In a baking machine a bar passes through an upright slot in a sheet wall and moves up and down in it. This part rides with the bar and covers the slot below it while the bar is raised. x is from the machine's middle, y from its front, z from the bench, all with the bar raised.

- Wall: outer face at x 158.2; slot y 302 to 348, from z 342 upward. The wall ends at a back corner, y 381.2.
- Bar underside at z 509; when the bar turns, its corner dips to z 501.1.
- A lever moves alongside, inner face at x 162.5. The tip of its roller's screw stands 1 mm proud of that face, at x 161.5, y 309.5, z 390 while the bar is level.
- Carrier: a plate facing forward at y 390, with M4 threads at x 147, z 425 and 455. It travels 163 mm down. It also carries, outside the cover, a switch whose two screw heads reach in to x 161.05, at y 341, z 385 and y 361, z 399, and an M6 set screw that reaches in to x 161.5, at y 372 to 402, z 467.
- No load but its own weight and wiping; steam and oil.
- 300 a year, right hand.

Only 4.3 mm lies between wall and lever, and the cover has to slide in it without touching either. Screws narrow it further, to 2.85 mm at the switch. A single 1.2 mm sheet of stainless 304 fits, 1 mm off the wall and 2.1 mm off the lever, but only 1.1 mm off the roller's screw and the set screw, and 0.65 mm off the switch's screw heads. It is laser cut and bent once.

The blade is 58 mm wide, so it laps the slot by 6 mm at each side, and it reaches z 330, 12 mm below the slot's end. Its top is at z 500: any higher than 501 and the turning bar would strike it. That leaves a 9 mm gap under the level bar.

An arm 54 mm high runs back past the wall's corner, then bends inward to lie flat on the carrier. The two holes there are 5.5 mm for M4 screws, so the 1 mm gap to the wall can be set at assembly. They let the cover move 0.75 mm either way, enough to touch the switch's screw heads, so see that it clears those too before the screws are tightened. Corners are rounded 3 mm, but for the two at the end of the bent flange, which are square.

The model, in OpenSCAD:

```openscad
// Right shutter. Rides on the carrier behind the wall, and keeps the wall's slot shut below the bar.

$fn = 96;

SHEET = 1.2;  // also the inside bend radius
HALF = 198;  // half the machine's inside width
DECK_Z = 330;
TOWER_Z = 552;
WALL_Y = 380;
RECESS = 157;
CLEAR_5 = 5.5;  // clearance hole
HEAD_Z = 521;
HEAD_BACK = 345;
BAR_W = 40;
BAR_T = 12;
BAR_Y = HEAD_BACK - BAR_W / 2;
PIVOT_Z = HEAD_Z - BAR_T / 2;
THIN = 5;
WEB_Y = 395;  // back of the carrier's plate
POST_Y = 402;
SLOT_W = BAR_W + 6;
SHUTTER_X = RECESS + 2 * SHEET + 1;
SHUTTER_LAP = 6;
SHUTTER_TOP = PIVOT_Z - 15;
SHUTTER_SCREW_X = 147;
SHUTTER_ZS = [425, 455];

front = BAR_Y - SLOT_W / 2 - SHUTTER_LAP;
back = BAR_Y + SLOT_W / 2 + SHUTTER_LAP;
web = WEB_Y - THIN;
low = SHUTTER_ZS[0] - 12;
high = SHUTTER_ZS[1] + 12;

fillet = 3;
eps = 0.01;

function arc(center, r, from, to) = [
    for (i = [0 : $fn / 4])
        let (a = from + (to - from) * i / ($fn / 4))
        center + r * [cos(a), sin(a)]
];

// Side view, y across and z up, with inner and outer corners rounded
module outline() {
    offset(r = fillet) offset(r = -2 * fillet) offset(delta = fillet)
        polygon([
            [front, DECK_Z], [back, DECK_Z], [WALL_Y, low], [POST_Y, low], [POST_Y, high],
            [WALL_Y, high], [back, SHUTTER_TOP], [front, SHUTTER_TOP]
        ]);
}

// Bent sheet, seen from above
module sheet() {
    bend = [SHUTTER_X - 2 * SHEET, web - 2 * SHEET];
    polygon(concat(
        [[SHUTTER_X, front - 1]],
        arc(bend, 2 * SHEET, 0, 90),
        [[SHUTTER_SCREW_X - 10, web], [SHUTTER_SCREW_X - 10, web - SHEET]],
        arc(bend, SHEET, 90, 0),
        [[SHUTTER_X - SHEET, front - 1]]
    ));
}

module shutter() {
    intersection() {
        linear_extrude(TOWER_Z) sheet();
        rotate([90, 0, 90]) linear_extrude(HALF) outline();
    }
}

difference() {
    shutter();
    for (z = SHUTTER_ZS)
        translate([SHUTTER_SCREW_X, web - SHEET - eps, z])
            rotate([-90, 0, 0])
                cylinder(d = CLEAR_5, h = SHEET + 2 * eps);  // wide, to set it 1 from the wall
}
```
